The foot of our robot's mast needs a reinforcement round its back and sides. The mast is a rectangular tube, 150 mm wide and 45 mm deep outside, of 1.5 mm steel, with rear corners of 3 mm outside radius. It stands on a 6 mm steel flange, 160 x 80 mm.

A flat plate of your thickness will close the front and is welded between your two ends. Small upright ribs, welded to the flange, will bear on the outside.

Screw heads, 11.2 mm across, lie in two rows 33 mm in front of and behind the mast's axis. They must stay clear and reachable from above.

A person leaning on the mast brings 144 N m to the foot, and crates knock it. Everything is welded and painted together, indoors. Plan for 300 a year.

The tube itself is strong enough: 144 N m gives about 14 MPa in its section. The weak points are local. A 1.5 mm wall is thin to weld to a 6 mm flange, and ribs would press into it when crates hit the foot.

So the collar adds 2 mm round the tube, which gives the weld more metal and spreads the ribs' load. It is a U of DC01, laser-cut and bent twice, 154 x 49 mm outside and 43 mm high. Its legs run 2 mm past the mast's front, exactly the thickness of the closing plate, which then finishes flush.

The bends have 1.5 mm inside radius, tighter than the tube's corners, so the flat faces lie close. Outside, the collar is 24.5 mm from the axis, nearly 3 mm clear of the screw heads.

Tumbling breaks the edges before welding, and the powder coat goes on with the mast.

CAD program (build123d, mm):

```python
"""Foot collar."""

from build123d import *

MAST_W = 150
MAST_D = 45
MAST_T = 1.5
COLLAR_T = 2
COLLAR_H = 43


def folded(points, t, r=None):
    """The section of a sheet t thick that lies to the left of a line, and is bent to inside radius r at each of its corners."""
    r, line = r or t, [Vector(*p) for p in points]
    normals = [Vector(a.Y - b.Y, b.X - a.X).normalized() for a, b in zip(line, line[1:])]
    pairs = list(zip([normals[0], *normals], [*normals, normals[-1]]))
    other = [p + (m + n) * (t / (1 + m.dot(n))) for p, (m, n) in zip(line, pairs)]
    with BuildSketch(mode=Mode.PRIVATE) as section:
        Polygon(*line, *other[::-1], align=None)
        for p, q, (m, n) in list(zip(line, other, pairs))[1:-1]:
            for corner, radius in zip((p, q) if m.cross(n).Z > 0 else (q, p), (r + t, r)):
                fillet(section.vertices().sort_by_distance(corner)[0], radius)
    return section.sketch


def channel(w, leg, t, r=None):
    """A U that is w wide outside, its back on the x axis and its legs up."""
    return folded([(-w / 2, leg), (-w / 2, 0), (w / 2, 0), (w / 2, leg)], t, r)


def mast_channel(w, d, t, height):
    """The back and sides of a mast section, about the mast's axis."""
    extrude(Pos(0, -d / 2) * channel(w, d, t, MAST_T), amount=height)


with BuildPart() as collar:
    mast_channel(MAST_W + 2 * COLLAR_T, MAST_D + 2 * COLLAR_T, COLLAR_T, COLLAR_H)

result = collar.part
```
